Design the left side of the frame that carries a breaker and its spring mechanism on a truck. Datum: truck middle, panel front, floor.

It stands on the chassis top at z 880, with M8 at x −268, y 90, 260 and 425. The chassis is zinc-coated and carries the truck's earth shoe, so the frame's fault current passes through this joint. Its outer face is at x −290. A 4.8 mm folded plate ends against its inner face: roof at z 1330 from y 62 to 290, back down y 290 to z 985, then a deck at z 985 to y 450. The insulated poles stand on that deck, so above z 1050 stay in front of y 350.

Outside, a ramp bolts on with M8 at y 255 and 385, z 1008, and a front cover with M5 at y 76, z 920 and 1290. The whole truck, about 145 kg, is lifted by one hook in each side near y 255, z 1285. We make 500 trucks a year.

The side joins roof, back and deck into a stiff box, so I make it a 3.04 mm S235 plate welded to the folded plate's ends. It is laser-cut, with one bend: a 40 mm foot turned inwards for the chassis bolts.

The plate stands 5 mm above the roof and 8 mm behind the back, which gives the fillet welds a ledge. Over the deck it keeps its full depth to z 1030 for the ramp, then steps forward and slopes on to y 298, clear of the poles.

Each lifting hole is Ø30 and carries about 710 N. With 35 mm of plate above it, the shear is 710 / (2 × 35 × 3.04) = 3.3 MPa. The front cover's screws thread straight into the plate. The welded frame is powder coated as one, but with the undersides of both feet masked: they are its earth path to the chassis, and with powder between them a fault current would have only the bolts. The bare steel is greased before the frame is bolted down.

The model, in build123d:

```python
"""Left frame side."""

import math
from itertools import pairwise
from build123d import *

def grid(us, vs):
    return [(u, v) for u in us for v in vs]


def both(half, middle=0):
    return (middle - half, middle + half)


PLATE = 3.04
CLEAR = {3: 3.4, 4: 4.5, 5: 5.5, 6: 6.6, 8: 9, 10: 11, 12: 13.5}
CENTRE = [(0, 0)]
LEFT, RIGHT = -1, 1
FLANGE = 40
RAMP_Z = 1000
RAMP_SCREWS = grid((255, 385), [RAMP_Z + 8])
CHASSIS_Z = (815, 880)
FRAME_HALF, FRAME_Y, FRAME_TOP = 290, (62, 450), 1330
FRAME_IN = FRAME_HALF - PLATE
FRAME_BOLTS = grid(both(268), (90, 260, 425))
BACK_Y = 290
FASCIA_SCREWS = grid([76], (920, 1290))
PUSH_PLATE_BOLTS = grid((170, 212), [FRAME_TOP - 25])
PLANES = {"x": Plane.YZ, "y": Plane.XZ, "z": Plane.XY}
WAYS = {"x": Vector(1, 0, 0), "y": Vector(0, 1, 0), "z": Vector(0, 0, 1)}
CUT = Mode.SUBTRACT


def circles(d, spots=CENTRE):
    with BuildSketch(mode=Mode.PRIVATE) as sketch:
        with Locations(*spots):
            Circle(d / 2)
    return sketch.sketch


def joined(turns):
    """A face through corners (one point) and arcs (three points), with straight lines between them."""
    with BuildSketch(mode=Mode.PRIVATE) as sketch:
        with BuildLine():
            for this, following in pairwise([*turns, turns[0]]):
                if len(this) == 3:
                    ThreePointArc(*this)
                if (Vector(this[-1]) - Vector(following[0])).length > 1e-6:
                    Line(this[-1], following[0])
        make_face()
    return sketch.sketch


def outline(corners):
    """A polygon of corners (u, v) or (u, v, radius)."""
    turns = []
    for k, corner in enumerate(corners):
        here = Vector(corner[:2])
        if len(corner) == 2:
            turns.append([here])
            continue
        back, ahead = ((Vector(corners[i % len(corners)][:2]) - here).normalized() for i in (k - 1, k + 1))
        half = math.acos(back.dot(ahead)) / 2
        reach, crown = corner[2] / math.tan(half), corner[2] / math.sin(half) - corner[2]
        turns.append([here + back * reach, here + (back + ahead).normalized() * crown, here + ahead * reach])
    return joined(turns)


def prism(axis, start, end, sketch, mode=Mode.ADD):
    placed = Pos(WAYS[axis] * min(start, end)) * (PLANES[axis] * sketch)
    extrude(placed, amount=abs(end - start), dir=WAYS[axis], mode=mode)


def holes(axis, start, end, d, spots=CENTRE):
    prism(axis, start, end, circles(d, spots), CUT)


def pierce(axis, level, d, spots=CENTRE):
    """Holes through the sheet that has a face at this level."""
    holes(axis, level - PLATE - 1, level + PLATE + 1, d, spots)


def fold(axis, start, end, path, t, radii=1):
    """A strip bent along a path, which follows the face that is outside in the first bend; the inside radius is so many thicknesses."""
    points = [Vector(p) for p in path]
    runs = [(b - a).normalized() for a, b in pairwise(points)]
    hand = math.copysign(1, runs[0].cross(runs[1]).Z)
    normals = [Vector(-run.Y, run.X) * hand for run in runs]
    near, far = [path[0]], [tuple(points[0] + normals[0] * t)[:2]]
    for here, (a, b) in zip(points[1:], pairwise(normals)):
        outside = a.cross(b).Z * hand > 0
        there = here + (a + b) * (t / (1 + a.dot(b)))
        near.append((here.X, here.Y, (radii + outside) * t))
        far.append((there.X, there.Y, (radii + 1 - outside) * t))
    prism(axis, start, end, outline([*near, path[-1], tuple(points[-1] + normals[-1] * t)[:2], *far[::-1]]))


def flange(face, edge, span, leg, t):
    """A square flange. face: (axis, level) of the sheet's outside; edge: (axis, level, side) of the flange's outside;
    leg: its signed outside length."""
    (face_axis, level), (edge_axis, rim, side) = face, edge
    path = [(rim - side * (2 * t + 1), level), (rim, level), (rim, level + leg)]
    (along,) = set("xyz") - {face_axis, edge_axis}
    fold(along, *span, path if edge_axis < face_axis else [p[::-1] for p in path], t)


def handed(side):
    """What is drawn for the right becomes the left piece."""
    if side == LEFT:
        mirror(about=Plane.YZ, mode=Mode.REPLACE)


side = LEFT

(front, rear), seat = FRAME_Y, CHASSIS_Z[1]
with BuildPart() as part:
    prism("x", FRAME_IN, FRAME_HALF, outline([(front, seat + 2 * PLATE), (rear, seat + 2 * PLATE), (rear, 1030, 8), (345, 1030, 15),
                                              (BACK_Y + 8, 1180, 30), (BACK_Y + 8, FRAME_TOP + 5, 5), (front, FRAME_TOP + 5)]))
    flange(("x", FRAME_HALF), ("z", seat, -1), FRAME_Y, -FLANGE, PLATE)
    pierce("z", seat, CLEAR[8], [spot for spot in FRAME_BOLTS if spot[0] > 0])
    pierce("x", FRAME_HALF, CLEAR[8], RAMP_SCREWS + (PUSH_PLATE_BOLTS if side == RIGHT else []))
    pierce("x", FRAME_HALF, 5, FASCIA_SCREWS)
    pierce("x", FRAME_HALF, 30, [(255, 1285)])  # for the lifting hook
    handed(side)

result = part.part
```
